An operator's console, a 12.7 mm ABS panel, is screwed to two steel brackets. At its lower screws the front cover's flange and a washer lie between panel and bracket. At its two upper screws there is nothing, and this part fills the gap.
- The gap is 4 mm, between parallel faces.
- An M5 screw passes through its middle and clamps with about 1 kN.
- The bracket's nearest edge is 14 mm from the screw's axis.
- The panel must not be dented or pulled out of flat.
- 400 a year, indoors.

The length is settled by the gap: 4 mm, so the panel rests at the same height at all four screws. What is left to choose is how wide the ring is. At 14 mm outside and 5.5 mm inside, less its chamfers, it bears on about 110 mm² of ABS. A 1 kN clamp then presses with 9 MPa, well below what dents ABS, and the ring stays 7 mm inside the bracket's edge.

I turn it from aluminium bar, drill it and part it off. It needs no coating indoors. A plastic ring would creep under the screw and let it go slack. The edges have 0.3 mm chamfers, which keep burrs out of the panel.

The part in CadQuery (millimetres):

```python
"""Console spacer."""

import cadquery as cq

CLEAR = {3: 3.4, 4: 4.5, 5: 5.5, 6: 6.6, 8: 9, 10: 11, 12: 13.5, 16: 17.5, 20: 22}
COVER_WALL = 3
FLANGE_WASHER = (5.3, 10, 1)  # between the cover's flange and the console
FLANGE_GAP = COVER_WALL + FLANGE_WASHER[2]


def sleeve(bore, outside, length, edge=0.5):
    return (
        cq.Workplane("XY")
        .circle(outside / 2)
        .circle(bore / 2)
        .extrude(length)
        .edges("%CIRCLE")
        .chamfer(edge)
    )


result = sleeve(CLEAR[5], 14, FLANGE_GAP, 0.3)
```
